- This part closes the top of a compressor cabinet and lets the cooling air out.
- Datum: the middle of the cage's top plane; x across, y to the rear.
- It lies on the cage's rails and is held by four M6 screws at x ±230, y ±520.5.
- The corner posts end at y ±538.5. Welding and paint shift them by up to about 2 mm.
- Front and rear panels have their faces at y ±540, the side doors at x ±336.5. All end 24.5 below the datum. The front panel and doors swing open with the lid in place.
- A cooler core, 400 in x by 438 in y, lies below, centred at y +235. It sends up an estimated 1,500 m³/h of warm air.
- No opening may be wider than 8 mm.
- Dusty workshop; 400 a year.

With 400 a year, a press tool for one large cover does not pay. The lid is a tray of 1.5 mm DC01, punched on a turret and folded, with relieved corners.

It measures 680 × 1,085 outside. That leaves 2.5 mm between rim and posts at each end, enough for the cage's scatter. The screw holes are slots, 9.6 long in y, for the same reason. The rim is 22 deep over all and stops 4 mm above panels and doors, so they swing free.

The air leaves through 132 slots of 90 × 8, in four columns above the core. Together they open 132 × 706 mm² = 0.093 m², so 0.42 m³/s passes at 4.5 m/s. One tool punches them all.

CAD program (CadQuery, mm):

```python
"""Lid. Its upper face lies on z = 0, which is 1.5 above the cage's top plane."""

import cadquery as cq

SIDES = (1, -1)
CLEAR = {4: 4.5, 6: 6.6, 8: 9, 10: 11, 12: 14}
CAB_W, PANEL_T = 680, 1.5
CAB_D = 1080
MID_Y = CAB_D / 2
LID_RIM = 22
FRAME_D = CAB_D - 2 * PANEL_T
FRAME_T = 2
SCREW_X = 230
POSTS = [(s, e) for e in SIDES for s in SIDES]  # right or left, front or rear
RAIL_HOLE = 14
END_RAIL_Y = FRAME_D / 2 - 2 * FRAME_T  # from the middle, clear of the posts' bends
LID_SCREWS = [(s * SCREW_X, MID_Y - e * (END_RAIL_Y - RAIL_HOLE)) for s, e in POSTS]
PANEL_SLOT = 9.6
LID_PLAY = 2.5  # between the lid's rim and the posts, front and rear, for the coats and the scatter of the welded cage
SLOT_L = 90
SLOT_W = 8
SLOT_PITCH = (100, 13)
COOLER_Y = 775


def folded(span, length, depth, t):
    """Bent sheet along y, with a flange down each side; its outside lies on z = 0, the inside radius is t."""
    outer = (
        cq.Workplane("XY", origin=(0, 0, -depth))
        .box(span, length, depth, centered=(True, True, False))
        .edges("|Y and >Z")
        .fillet(2 * t)
    )
    inner = (
        cq.Workplane("XY", origin=(0, 0, -depth))
        .box(span - 2 * t, length, depth - t, centered=(True, True, False))
        .edges("|Y and >Z")
        .fillet(t)
    )
    return outer.cut(inner)


def tray(w, h, depth, t):
    """A sheet with four flanges toward -z and relieved corners; its outside lies on z = 0."""
    relief = 4 * t
    sides = folded(w, h - relief, depth, t)
    ends = folded(h, w - relief, depth, t).rotate((0, 0, 0), (0, 0, 1), 90)
    return sides.union(ends)


# Slots for M6 screws
screw_slots = (
    cq.Workplane("XY")
    .pushPoints([(x, y - MID_Y) for x, y in LID_SCREWS])
    .slot2D(PANEL_SLOT, CLEAR[6], 90)
    .extrude(-PANEL_T)
)

vent_slots = (
    cq.Workplane("XY", origin=(0, COOLER_Y - MID_Y, 0))
    .rarray(*SLOT_PITCH, 4, 33)
    .slot2D(SLOT_L, SLOT_W)
    .extrude(2 * PANEL_T, both=True)
)

lid = tray(CAB_W, CAB_D + 2 * LID_PLAY, LID_RIM, PANEL_T).cut(screw_slots).cut(vent_slots)

result = lid
```
